This cap closes the front of an air cylinder with a built-in rod brake, for use in an MRI scanner. Stations run rearward along the rod, and the cylinder head's front face is at station 11.

- Head: 22 mm outside, with an M18 x 0.75 thread inside from station 11.
- Rod: 3 mm, passing through. Air that leaks along it must escape. At full stroke the rod's nut comes to station -0.6.
- Brake spring: 9.6 mm outside, seated at station 1.5, up to 69 N.
- Brake piston: a 9.7 mm sleeve reaches forward to station 11.1 inside the cap; its flange stops against the cap at station 15.4. Air drives it with 128 N.
- Outside, a return spring of 14 mm bore seats at station 9 with 41 N.

It must unscrew for service. Four a year.

Everything here is round and four a year are needed, so the cap is turned from acetal rod.

The 10 mm bore guides the 9.6 mm spring and clears the piston's 9.7 mm sleeve. Its floor is 1.5 mm thick, which puts the nose at station 0, 0.6 mm short of the rod's nut. The 3.4 mm hole round the 3 mm rod lets leaked air out.

Outside, a 13 mm nose centres the return spring, and the 22 mm flange from station 9 to 11 seats it and closes on the head. The M18 thread follows a relief groove and ends at 15.4, where the end face stops the piston. About 2.7 mm of full thread carries 128 N over roughly half of pi x 17 x 2.7 mm, or 1.8 MPa.

Two flats 12 mm apart take a spanner.

The part in CadQuery (millimetres):

```python
"""Brake cap. The cylinder's nose: it holds the brake spring."""

import cadquery as cq

SIDES = (-1, 1)
LEAD_IN = 0.3
NOSE_D = 13
HEAD_D = 22
CAP_WALL, CAP_FLANGE_AT, CAP_BORE, CAP_THREAD, CAP_L, CAP_HOLE, CAP_AF, CAP_FLAT_L = 1.5, 9, 10, 18, 15.4, 3.4, 12, 5
FRONT_HEAD_AT = 11
CAP_RELIEF_D = 16.8
CAP_RELIEF_W = 1.2


def half_section(outline):
    """The closed outline in XZ through a list of (diameter, z)."""
    return cq.Workplane("XZ").polyline([(d / 2, z) for d, z in outline]).close()


def turned(outside, inside):
    """The half section between two outlines that both rise in z."""
    return half_section(outside + inside[::-1])


BRAKE_CAP_OUTSIDE = [(NOSE_D - 1, 0), (NOSE_D, 0.5), (NOSE_D, CAP_FLANGE_AT), (HEAD_D - 1, CAP_FLANGE_AT), (HEAD_D, CAP_FLANGE_AT + 0.5), (HEAD_D, FRONT_HEAD_AT),
                     (CAP_THREAD, FRONT_HEAD_AT), (CAP_THREAD, CAP_L - 0.5), (CAP_THREAD - 1, CAP_L)]
BRAKE_CAP_INSIDE = [(CAP_HOLE, 0), (CAP_HOLE, CAP_WALL), (CAP_BORE, CAP_WALL), (CAP_BORE, CAP_L - LEAD_IN), (CAP_BORE + 2 * LEAD_IN, CAP_L)]


def groove(inner, outer, z, width):
    """The half section of a turned groove from z upward."""
    return half_section([(inner, z), (outer, z), (outer, z + width), (inner, z + width)])


cap = turned(BRAKE_CAP_OUTSIDE, BRAKE_CAP_INSIDE).revolve(360, (0, 0, 0), (0, 1, 0))
cap = cap.cut(groove(CAP_RELIEF_D, CAP_THREAD, FRONT_HEAD_AT, CAP_RELIEF_W).revolve(360, (0, 0, 0), (0, 1, 0)))

# spanner flats
flats = (
    cq.Workplane("XY")
    .pushPoints([(0, side * (CAP_AF / 2 + 1)) for side in SIDES])
    .box(NOSE_D, 2, CAP_FLAT_L, centered=(True, True, False))
)

result = cap.cut(flats)
```
